- End wall of a gripper's drive housing, through which the tail of a pneumatic cylinder sticks out; 120 a year.
- Datum: middle of the top edge; y sideways, depth down, mm.
- Recess 5 deep between corner posts at y ±171; the housing is 207 high.
- M4 threads behind: y ±165 at 7.5, 35, 101, 171 and 199 deep; y 0 at 7.5 and 197.5.
- Cylinder and its two mounting cheeks pass through, 88 wide about y −93, from 15 to 125 deep. The cover goes on over their pivot pin, up to 48 either side. Two sensor leads pass below, down to about 145.
- A sheet-metal hood, 106 wide about y −93, covers the tail. Its flanges have M4 clearance holes at y −31 and −155, at 28, 98 and 168 deep. It is fitted from outside, after this cover.
- Dust, IP54; the hood's weight is the only load.

The cover must let a cylinder out and still carry the hood that seals it in. I cut it by laser from 5 mm 5052, the depth of the recess, and powder coat it.

The window is 98 wide and runs from 14 to 165 deep. That lets the cover pass over the pivot pin's ends with about 1 mm to spare, leaves room below the cylinder for the leads, and stays inside the hood.

The hood goes on last, when nobody can reach a nut behind the sheet. Its six M4 threads are therefore tapped straight into the cover; 5 mm gives seven turns of thread, enough for a light hood. Twelve clearance holes take the cover's own screws. The sides stop 0.3 mm short of the posts.

CAD program (CadQuery, mm):

```python
"""End cover, lying on its inner face: x is the brief's y, depth runs toward -y, and z points out of the housing."""

import cadquery as cq

BOTH = (1, -1)
CLEARANCE = {4: 4.5, 5: 5.5, 6: 6.6, 8: 9}
HALF_Y = 191
HEIGHT = 207
CORNER_R = 20
PLATE_T = 15
COVER_T = 5
SHEET_T = 2
SEAM = 0.3
EAR_Y = HALF_Y - CORNER_R
FLOOR_Z = SHEET_T - HEIGHT
BAR = 15
RIM_Z = -PLATE_T / 2
END_SCREW_Y = 165
END_SCREW_Z = (-35, -101, -171, -199)
HOOD_Y = 93
HOOD_W = 106
HOOD_SCREW_OUT = 9
HOOD_SCREW_Z = (-28, -98, -168)
HOOD_WINDOW_W, HOOD_WINDOW_Z = 98, (-14, -165)

END_COVER_SCREWS = [(s * END_SCREW_Y, z) for s in BOTH for z in (RIM_Z, *END_SCREW_Z)] + [(0, RIM_Z), (0, FLOOR_Z + BAR / 2)]
HOOD_SCREWS = [(s * (HOOD_W / 2 + HOOD_SCREW_OUT) - HOOD_Y, z) for s in BOTH for z in HOOD_SCREW_Z]


def make_end_cover():
    window = (
        cq.Workplane("XY")
        .center(-HOOD_Y, sum(HOOD_WINDOW_Z) / 2)
        .rect(HOOD_WINDOW_W, HOOD_WINDOW_Z[0] - HOOD_WINDOW_Z[1])
        .extrude(COVER_T)
        .edges("|Z")
        .fillet(3)
    )
    return (
        cq.Workplane("XY")
        .moveTo(0, -HEIGHT / 2)
        .rect(2 * (EAR_Y - SEAM), HEIGHT)
        .extrude(COVER_T)
        .cut(window)
        .faces(">Z")
        .workplane(origin=(0, 0, COVER_T))
        .pushPoints(END_COVER_SCREWS)
        .hole(CLEARANCE[4])
        .pushPoints(HOOD_SCREWS)
        .hole(4)
    )


result = make_end_cover()
```
